The forearm of a 5 kg robot links the roll joint to the wrist and houses two motors; 200 are built a year. From the elbow axis, x runs forward along the roll axis. At x = 55.5 mm a shaft flange of 86 mm diameter joins with eight M4 on a 74 mm circle, and near there nothing may stand more than 71 mm from the axis. The wrist swings about a crosswise axis at x = 440 mm: it is 76 mm wide and 92 mm across. One side takes a reducer with a 67 mm body and an 82 mm flange with eight M3 on 75 mm, the other a 65 mm bearing. Both motors are 40 mm square, 92 mm long and lie crosswise, one facing each side, with belts to the wrist axis from x = 290 and 228.5 mm. A 4 mm pin sets the shaft's turn and a 3 mm pin the reducer's; a 5 mm pin on the bearing's side, 38 mm from the wrist axis, stops the wrist just past 120° each way. The wall behind the wrist takes an M12 air outlet, the floor an M10 × 0.75 tool socket, and an M4 screw under the lid the earth wire. The elbow can load it with 157 N m. Cables pass inside, and fitters must reach the shaft's inner screws from above, in coolant mist.

A closed box with a fork at its front suits sand casting in A356-T6; milled from solid, most of the block would become chips. One core forms the box, a second the gap between the cheeks.

The body is 114 mm wide, so that a 92 mm motor fits across it, and 106 mm high. Side walls are 6 mm, the floor about 4.7 mm. Each side has a milled bay for a belt, with a flat rim for a cover, and a window through which its motor slides in. The top opens under a lid, and the shaft's screws are reached through there.

The cheeks stand 95 mm apart, with bosses reaching in to 79 mm, which leaves the wrist 1.5 mm on each side. The reducer alone locates the wrist; the bearing's bore has no shoulder, so the bearing finds its own depth. The crotch sweeps into the cheeks with 24 mm radii.

At the rear, an 86 mm recess centres the shaft. Its M4 screws see at most 4 × 157 / (8 × 0.074) = 1.1 kN each. The rear corners are rounded to stay within 68 mm of the axis.

The model, in CadQuery:

```python
"""Forearm."""

import math
import cadquery as cq

DRAFT = 1.2
RIM = 8.5
LEAD_IN = 0.5
PRESS = 0.02
SLIDE = 0.03
DOWEL_LENGTH, DOWEL_PLAY = {3: 6, 4: 8}, 0.03  # a clocking pin's round half is pressed in; its diamond half slides, and bears only along the circle, so it never fights the spigot
PITCH = {3: 0.5, 4: 0.7, 10: 0.75}
TAP_DRILL = {3: 2.5, 4: 3.3, 10: 9.25}
ELBOW_REAR = -54
FOREARM = 440
FORE_GAP, FORE_BOSS, FORE_FLOOR, FORE_SEAT, FORE_Z, FORE_R = 47.5, 39.5, 52, 57, 53, 47
FORE_TIP = [(FOREARM, 0, FORE_R), (469, -26, 12), (FOREARM, 0, FORE_R), (469, 26, 12), (FOREARM, 0, FORE_R)]
FORE_TAIL = [(135, 28, 25), (135, -28, 25)]
FORE_SIDE = [(330, -13, 40), *FORE_TIP, (330, 13, 40), *FORE_TAIL]
FORE_NECK = [(45.5, 55, 53, 20), (95, 56, 53, 14), (145, 55, 51, 12)]  # x, half width, half height, corner
FORE_SCREWS = [(114.5, 0)] + [(x, s * z) for x, z in ((200, 48.5), (302, 48.5), (402, 44.5), (475, 32)) for s in (-1, 1)]  # the last two holes run through the cheek
CROTCH_X, CROTCH_R = 358, 24  # it sweeps round into both cheeks
FORE_CROTCH = [(CROTCH_X - 32, 96, 34), (CROTCH_X - 24, 32, -24), (CROTCH_X - 24, -32, -24), (CROTCH_X - 32, -96, 34), (FOREARM + 50, -96, 34), (FOREARM + 50, 96, 34)]
PORT_HOLE, PORT_WALL = 12.3, 6  # for the air outlet behind the wrist
LID_X0 = 104
LID_X1 = 336
LID_Y = 55
LID_Z = 52
LID_RIM = 20
LID_SCREWS = [(x, y) for x in (LID_X0 + 28, LID_X1 - 6) for y in (6 - LID_Y, LID_Y - 6)]
FORE_CLIP, FORE_POST_Z, FORE_EARTH = 263, -36, (321, 0)
OUTLET_AT, OUTLET_SEAT, OUTLET_WALL = (326, -20, -52), 17, 7  # the tool socket looks down, clear of the wrist
WRIST_R = 46
FLANGE_OD, FLANGE_T, FLANGE_PCD, FLANGE_N, FLANGE_M, REDUCER_BODY = 82, 5, 75, 8, 3, 67  # the wrist's reducer
FLANGE_LIFT = 1  # the reducer's flange over the motor's face
MOTOR_FRAME, MOTOR_M = 40, 4
MOTOR_SLOTS = [(0, -28), (0, 28)]
BELT_PITCH = 3
BELT_TAKE_UP, MOTOR_ROOM = 1.5, 2
BEARING_OD, BEARING_GRIP = 65, -SLIDE  # a negative grip is play
CHEEK = FORE_FLOOR - FORE_BOSS
ROLL_END = 69
ROLL_FLANGE = 86
ROLL_PCD = 74
ROLL_BORE = 53
ROLL_X = ELBOW_REAR + 40.5  # where the roll shaft meets its reducer
BEND_STOP_R = 38
BEND_STOP_PIN = 5
ZERO_PIN = 5
ZERO_DEEP = 5
ZERO_KEY = 6
ZERO_ANGLE = 130
TOOL_SOCKET_M = 10
CLIP_REACH = 14


def tan(degrees):
    return math.tan(math.radians(degrees))


def polar(r, degrees):
    return r * math.cos(math.radians(degrees)), r * math.sin(math.radians(degrees))


def ring(pcd, count, start=0):
    return [polar(pcd / 2, start + 360 * k / count) for k in range(count)]


def facing(origin, way, x=(1, 0, 0)):
    """A place whose z looks along way."""
    return cq.Location(cq.Plane(origin, x, way))


def side(s, y, x=0, z=0):
    """A place on the -y side (s = -1), which takes the reducer, or the +y side (s = 1) of a link, looking outward."""
    return facing((x, s * y, z), (0, s, 0))


def end(s, x, y=0, z=0):
    """A place that looks forward (s = 1) or back (s = -1), with its y up."""
    return facing((x, y, z), (s, 0, 0), (0, s, 0))


def spread(at, points, z=0):
    return [at * cq.Location((u, v, z)) for u, v in points]


def oblong(u0, u1, v0, v1, r):
    return [(u1 - r, v0 + r, r), (u1 - r, v1 - r, r), (u0 + r, v1 - r, r), (u0 + r, v0 + r, r)]


def centred(w, h, r):
    return oblong(-w / 2, w / 2, -h / 2, h / 2, r)


def outline(circles, inset=0.0, least=1.0):
    """The wire of an outline whose sides are moved in by inset; corners keep a radius of least."""
    normals = []
    for (u0, v0, r0), (u1, v1, r1) in zip(circles, circles[1:] + circles[:1]):
        normals.append(math.degrees(math.atan2(v1 - v0, u1 - u0) - math.acos((r0 - r1) / math.hypot(u1 - u0, v1 - v0))))
    arcs = []
    for k, (u, v, r) in enumerate(circles):
        start = normals[k - 1]
        sweep = (normals[k] - start) % 360 - 360 * (r < 0)
        centre, radius = cq.Vector(u, v, 0), r - inset
        if r > 0 and radius < least:
            du, dv = polar((least - radius) / math.cos(math.radians(sweep / 2)), start + sweep / 2)
            centre, radius = centre - cq.Vector(du, dv, 0), least
        arcs.append([centre + cq.Vector(*polar(radius, start + sweep * f), 0) for f in (0, 0.5, 1)])
    edges = []
    for arc, following in zip(arcs, arcs[1:] + arcs[:1]):
        edges += [cq.Edge.makeThreePointArc(*arc), cq.Edge.makeLine(arc[2], following[0])]
    return cq.Wire.assembleEdges(edges)


def slab(circles, half):
    """An outline in x and z, drawn to y = +-half with draft from the parting at y = 0."""
    levels = [(-half, 0), (0, -half * tan(DRAFT)), (half, 0)]
    wires = [outline(circles, inset).moved(side(-1, h)) for h, inset in levels]
    return cq.Workplane(obj=cq.Solid.makeLoft(wires, True))


def pocket(at, wire, depth):
    """Goes in from the place at."""
    return cq.Workplane(obj=cq.Solid.extrudeLinear(wire, [], cq.Vector(0, 0, -depth)).moved(at))


def turned(profile):
    """A profile (radius, height) revolved about z."""
    return cq.Workplane("XZ").polyline(profile).close().revolve(360, (0, 0, 0), (0, 1, 0))


def bore(size, depth):
    return cq.Workplane("XY").circle(size / 2).extrude(-depth)


def seat(size, depth):
    """Fine bored, with a lead-in."""
    r = size / 2
    return turned([(0, 0), (0, -depth), (r, -depth), (r, -LEAD_IN), (r + LEAD_IN, 0)])


def drill(size, depth):
    r = size / 2
    return turned([(0, 0), (0, -depth - 1 - r * tan(20)), (r, -depth - 1), (r, 0)])


def stepped(size, depth, core, deep):
    """A hole finished to depth in a drilled core, whose full diameter ends at deep."""
    r, core = size / 2, core / 2
    return turned([(0, 0), (0, -deep - core * tan(20)), (core, -deep), (core, -depth), (r, -depth), (r, 0)])


def ream(size, depth):
    return stepped(size, depth, round(size - 0.2, 1), depth + 1)


def tap(size, depth):
    """A blind thread."""
    return stepped(size, depth, TAP_DRILL[size], depth + 2 * PITCH[size])


def thread(size, wall):
    """Tapped through a wall."""
    return tap(size, wall + 2.5 * PITCH[size])


def dowel(d):
    return ream(d + DOWEL_PLAY, DOWEL_LENGTH[d] / 2 + 0.5)


def holes(places, tool):
    """The tool at each of the places."""
    return cq.Workplane("XY").newObject([tool.val().moved(at) for at in places])


def centres(small, large, teeth):
    """The distance between the pulleys at which the belt is taut."""
    small, large = (n * BELT_PITCH / (2 * math.pi) for n in (small, large))
    free = teeth * BELT_PITCH - math.pi * (small + large)
    return (free + math.sqrt(free ** 2 - 8 * (large - small) ** 2)) / 4


LID = oblong(LID_X0, LID_X1, -LID_Y, LID_Y, 9)
TOP = facing((0, 0, LID_Z), (0, 0, 1))
PORT = end(1, CROTCH_X)
OUTLET = facing(OUTLET_AT, (0, 0, -1))
REDUCER_FLOOR, BEARING_FLOOR = side(-1, FORE_FLOOR, FOREARM), side(1, FORE_FLOOR, FOREARM)  # on the driven axis, level with the motor's face


def neck_section(x, half, high, corner):
    a, b, c, d = centred(2 * half, 2 * high, corner)
    return outline([a, b, (0, high - corner + 0.9, corner), c, d, (0, corner - high - 0.9, corner)]).moved(end(1, x))


def forearm_body():
    return (
        slab(FORE_SIDE, FORE_SEAT)
        .union(cq.Workplane(obj=cq.Solid.makeLoft([neck_section(*row) for row in FORE_NECK])))
        .union(pocket(TOP, outline(oblong(LID_X0, LID_X0 + 50, -LID_Y, LID_Y, 9)), 14))  # carries the lid's rear corners
    )


def forearm_crotch(grow=0.0):
    half = FORE_GAP + grow
    return pocket(side(-1, half), outline(FORE_CROTCH, -grow), 2 * half).faces("<Y or >Y").edges().fillet(CROTCH_R + grow)


def forearm_gap():
    """The room between the wrist's cheeks, round their bosses."""
    gap = forearm_crotch()
    for s in (-1, 1):
        gap = gap.cut(holes([side(s, FORE_BOSS + 20, FOREARM)], bore(2 * WRIST_R, 20)))
    return gap


def forearm_room():
    post = turned([(0, -FORE_Z), (8, -FORE_Z), (6, FORE_POST_Z), (0, FORE_POST_Z)]).translate((FORE_CLIP, CLIP_REACH, 0))
    return (
        slab(oblong(ROLL_X + ROLL_END + 10, CROTCH_X + 2, 4.5 - FORE_Z, LID_Z - 8, 9), FORE_FLOOR - 6)
        .faces("<Y or >Y").edges().fillet(7)
        .cut(forearm_crotch(PORT_WALL))
        .cut(post)
        .cut(holes([OUTLET], bore(OUTLET_SEAT + 2, OUTLET_WALL)))
        .union(pocket(facing((0, 0, LID_Z + 8), (0, 0, 1)), outline(LID, LID_RIM, 8), 20))
    )


forearm = forearm_body().cut(forearm_gap()).cut(forearm_room())

# on both sides of the fork: the bay under the cover, and the cover's threads
for s in (-1, 1):
    forearm = (
        forearm.cut(pocket(side(s, FORE_SEAT), outline(FORE_SIDE, RIM, 8.5), FORE_SEAT - FORE_FLOOR))
        .cut(holes([side(s, FORE_SEAT, x, z) for x, z in FORE_SCREWS[-2:]], drill(TAP_DRILL[3], FORE_SEAT - FORE_GAP)))
        .cut(holes([side(s, FORE_SEAT, x, z) for x, z in FORE_SCREWS], tap(3, 6.5)))
    )

# the windows for the motors and the threads for their plates
for floor, distance, slack in (
    (REDUCER_FLOOR, centres(24, 36, 130), BELT_TAKE_UP),
    (BEARING_FLOOR, centres(24, 24, 165), 6.5),  # both pulleys have flanges: passing one takes 4.7
):
    place = floor * cq.Location((-distance, 0, 0))
    half = MOTOR_FRAME / 2 + MOTOR_ROOM
    window = oblong(-half, slack - BELT_TAKE_UP + half, -half, half, 6.5)
    forearm = forearm.cut(pocket(place, outline(window), 6.5)).cut(holes(spread(place, MOTOR_SLOTS), thread(MOTOR_M, 6.5)))

# the wrist's reducer
sunk = FLANGE_T - FLANGE_LIFT
flange = REDUCER_FLOOR * cq.Location((0, 0, -sunk))
wall = FORE_FLOOR - sunk - FORE_BOSS
forearm = (
    forearm.cut(holes([side(-1, FORE_SEAT, FOREARM)], bore(FLANGE_OD + 1, FORE_SEAT - FORE_FLOOR + sunk)))
    .cut(holes([flange], seat(REDUCER_BODY, wall)))
    .cut(holes(spread(flange, ring(FLANGE_PCD, FLANGE_N, 180 / FLANGE_N)), thread(FLANGE_M, wall)))
    .cut(holes(spread(flange, [(-FLANGE_PCD / 2, 0)]), dowel(3)))
)

# the wrist's bearing, the bend stop and the zero pin
forearm = (
    forearm.cut(holes([BEARING_FLOOR], seat(BEARING_OD - BEARING_GRIP, CHEEK + 1)))  # no shoulder: the reducer alone locates the wrist
    .cut(holes(spread(BEARING_FLOOR, [(-BEND_STOP_R, 0)]), ream(BEND_STOP_PIN - PRESS, CHEEK + 1)))
    .cut(holes(spread(BEARING_FLOOR, [polar(BEND_STOP_R, ZERO_ANGLE)]), ream(ZERO_PIN, CHEEK + 1)))
)

# the neck, which takes the roll shaft
rear, neck = end(-1, FORE_NECK[0][0]), end(-1, ROLL_X + ROLL_END)
forearm = (
    forearm.cut(pocket(side(1, FORE_SEAT, FORE_NECK[0][0]), outline(oblong(-6, 10, -ZERO_KEY / 2, ZERO_KEY / 2, 2.2)), ZERO_DEEP))
    .cut(holes([rear], bore(ROLL_BORE, 22)))
    .cut(holes([rear], seat(ROLL_FLANGE, ROLL_X + ROLL_END - FORE_NECK[0][0])))
    .cut(holes(spread(neck, ring(ROLL_PCD, 8, 22.5)), thread(4, 11)))
    .cut(holes(spread(neck, [(ROLL_PCD / 2, 0)]), dowel(4)))
)

# the lid's seat, the earth screw and the clip's post
forearm = (
    forearm.cut(pocket(TOP * cq.Location((0, 0, 4)), outline(LID, -0.6), 4))
    .cut(holes(spread(TOP, LID_SCREWS), tap(3, 6.5)))
    .cut(holes(spread(TOP, [FORE_EARTH]), thread(4, 8.5)))
    .cut(holes([cq.Location((FORE_CLIP, CLIP_REACH, FORE_POST_Z))], tap(4, 8)))
)

# the tool socket and the air outlet
forearm = (
    forearm.cut(holes([OUTLET * cq.Location((0, 0, 3))], bore(OUTLET_SEAT, 3)))
    .cut(holes([OUTLET], thread(TOOL_SOCKET_M, OUTLET_WALL)))
    .cut(holes([PORT], drill(PORT_HOLE, PORT_WALL)))
)

result = forearm
```
